This part carries the solenoid of a robot joint's brake and the pivot of its lever. From the motor shaft's axis and the deck, the solenoid (12 x 15 x 20 mm, upright) is centred at x = -24, y = 0, with its underside 14 mm high; two M2 threads enter its side at y = 7.5, at heights 18 and 30. The 2 mm pivot pin, with a 1.6 mm tail, runs along y at x = -37, height 6. The deck offers M3 threads at 33 mm radius, at 141° and 151.5°, and 2 mm dowels at 132° and 159.5°. Keep outside a plate of 28.6 mm radius and inside a cover of 41.5 mm; circuit boards above leave a slot from y = -8.5 to 12. On the deck itself the housing's rim leaves only 36.8 mm, with a round corner of 4.2 mm radius just past the 132° dowel; this rim is 1.4 mm high near the pivot and 9 mm at that dowel. The lever's fork, of 27.5 mm outer radius, swings up to 13.2 mm high under the solenoid. The plunger presses with up to 8 N, and the lever's fork must stay within 0.5 mm sideways. Make 6,000 a year.

One wall for solenoid and pivot, and one foot on the deck: a single right-angle fold in 1.5 mm DC01 does both. The solenoid lies flat against the wall, which stands in the boards' slot, and the pivot pin is riveted into the same wall, so lever and plunger share one reference.

The foot is a curved strip that follows the deck 0.5 mm outside the round plate and ends in a half round about the far dowel.

The M3 screws have 3.4 mm holes and cannot place the bracket, so two 2.1 mm holes fit the dowels. These are 15.7 mm apart, and 0.1 mm of play lets the bracket turn by 0.4°, or about 0.3 mm at the fork. The dowel holes are drilled in a jig after folding, so that the bend's error does not enter.

Even 8 N, acting 8.25 mm from the wall's middle, makes only 27 MPa in the 6.6 mm wide bend.

The model, in build123d:

```python
"""Solenoid bracket."""

import math
from build123d import *

CLEARANCE = {2: 2.4, 2.5: 2.9, 3: 3.4, 4: 4.5, 5: 5.5, 10: 11}
PLATE = 1.5
PRELOAD_RADIUS = 28.6
STANDOFF_RADIUS = 32.5
STANDOFF_ANGLES = (80, 210, 330)
PIVOT_X = -37
PIVOT_AT = 6
PIVOT_TAIL = 1.6
EAR = 2.6
BEND_RADIUS = 1
WALL_SPAN = (-35.2, -28.6)
SOLENOID_X, SOLENOID_SIZE, SOLENOID_AT, SOLENOID_SCREWS, SOLENOID_HOLE = -24, (12, 15, 20), 14, (18, 30), 2.2  # close holes to ISO 273 place it
FOOT_RADIUS, FOOT_ANGLES, FOOT_PINS = 33, (141, 151.5), (132, 159.5)  # screws and dowels of the solenoid bracket
FOOT_PIN_HOLE = 2.1
SOLENOID_FACE = SOLENOID_SIZE[1] / 2
Y = Vector(0, 1, 0)
Z = Vector(0, 0, 1)


def polar(radius, angle):
    return radius * math.cos(math.radians(angle)), radius * math.sin(math.radians(angle))


def outline(points, plane=Plane.XY):
    """A face through corners (u, v); a corner (u, v, um, vm) is reached by an arc through (um, vm)."""
    with BuildSketch(plane) as sketch:
        with BuildLine():
            for start, end in zip(points, [*points[1:], points[0]]):
                if len(end) == 4:
                    ThreePointArc(start[:2], end[2:], end[:2])
                else:
                    Line(start[:2], end)
        make_face()
    return sketch.sketch


def turned(points):
    """A solid of revolution about Z through corners (radius, z)."""
    with BuildPart() as part:
        revolve(outline(points, Plane.XZ), Axis.Z)
    return part.part


def post(radius, low, high, taper=0.0):
    """A pillar that grows by taper for each millimetre of its height."""
    return turned([(0, low), (radius, low), (radius + taper * (high - low), high), (0, high)])


def place(shape, points, plane=Plane.XY, mode=Mode.ADD):
    """Joins a shape to the part that is being built, at each point of a plane."""
    add([plane.location * Pos(*point) * shape for point in points], mode=mode)


def cut(shape, points=((0, 0),), plane=Plane.XY):
    place(shape, points, plane, Mode.SUBTRACT)


def deck_threads():
    return [polar(STANDOFF_RADIUS, angle) for angle in STANDOFF_ANGLES] + [polar(FOOT_RADIUS, angle) for angle in FOOT_ANGLES]


def foot_pins():
    return [polar(FOOT_RADIUS, angle) for angle in FOOT_PINS]


def bend_section(corner, along, toward, thickness):
    """Corners of a right-angle bend. Its outside corner would lie at corner; its legs leave along and toward."""
    spot = lambda a, b: (corner[0] + along[0] * a + toward[0] * b, corner[1] + along[1] * a + toward[1] * b)
    outer = BEND_RADIUS + thickness
    out_mid, in_mid = outer * (1 - math.sqrt(0.5)), outer - BEND_RADIUS * math.sqrt(0.5)
    return [spot(outer, thickness), spot(outer, 0), (*spot(0, outer), *spot(out_mid, out_mid)), spot(thickness, outer), (*spot(outer, thickness), *spot(in_mid, in_mid))]


def bend(corner, along, toward, thickness, plane, width):
    """The bend as a solid, reaching width from a plane."""
    corners = bend_section(corner, along, toward, thickness)
    with BuildPart() as part:
        extrude(outline([corners[-1], *corners[1:-1]], plane), width, dir=plane.z_dir)
    return part.part


def bracket_foot():
    """It follows the deck, and ends in a half round about the far dowel."""
    start, end = SOLENOID_FACE + BEND_RADIUS + PLATE, FOOT_PINS[0]
    inner, outer = PRELOAD_RADIUS + 0.5, math.hypot(WALL_SPAN[0], start)
    tip = Vector(polar((inner + outer) / 2, end)) + Vector(polar((outer - inner) / 2, end - 90))
    return [(WALL_SPAN[1], start), polar(inner, 155), (*polar(inner, end), *polar(inner, 150)), (*polar(outer, end), tip.X, tip.Y), (WALL_SPAN[0], start, *polar(outer, 150))]


def bracket_wall():
    """Corners (x, z) of the wall above its bend."""
    zone, top, back = BEND_RADIUS + PLATE, SOLENOID_AT + SOLENOID_SIZE[2], PIVOT_X - EAR
    left, right = WALL_SPAN
    return [(right, zone), (right, SOLENOID_AT - 1), (SOLENOID_X + 4, SOLENOID_AT + 1), (SOLENOID_X + 4, top), (SOLENOID_X - 5, top), (back, PIVOT_AT + EAR), (back, PIVOT_AT - 1.5), (left, zone)]


face = SOLENOID_FACE
with BuildPart() as part:
    extrude(outline(bracket_foot()), PLATE, dir=Z)
    add(bend((face, 0), (1, 0), (0, 1), PLATE, Plane.YZ.offset(WALL_SPAN[0]), WALL_SPAN[1] - WALL_SPAN[0]))
    extrude(outline(bracket_wall(), Plane.XZ.offset(-face)), PLATE, dir=Y)
    cut(post(CLEARANCE[3] / 2, -1, PLATE + 1), deck_threads()[3:])
    cut(post(FOOT_PIN_HOLE / 2, -1, PLATE + 1), foot_pins())
    cut(post(SOLENOID_HOLE / 2, -face - 2, 0), [(SOLENOID_X, z) for z in SOLENOID_SCREWS], Plane.XZ)
    cut(post(PIVOT_TAIL / 2, -face - 2, 0), [(PIVOT_X, PIVOT_AT)], Plane.XZ)

result = part.part
```
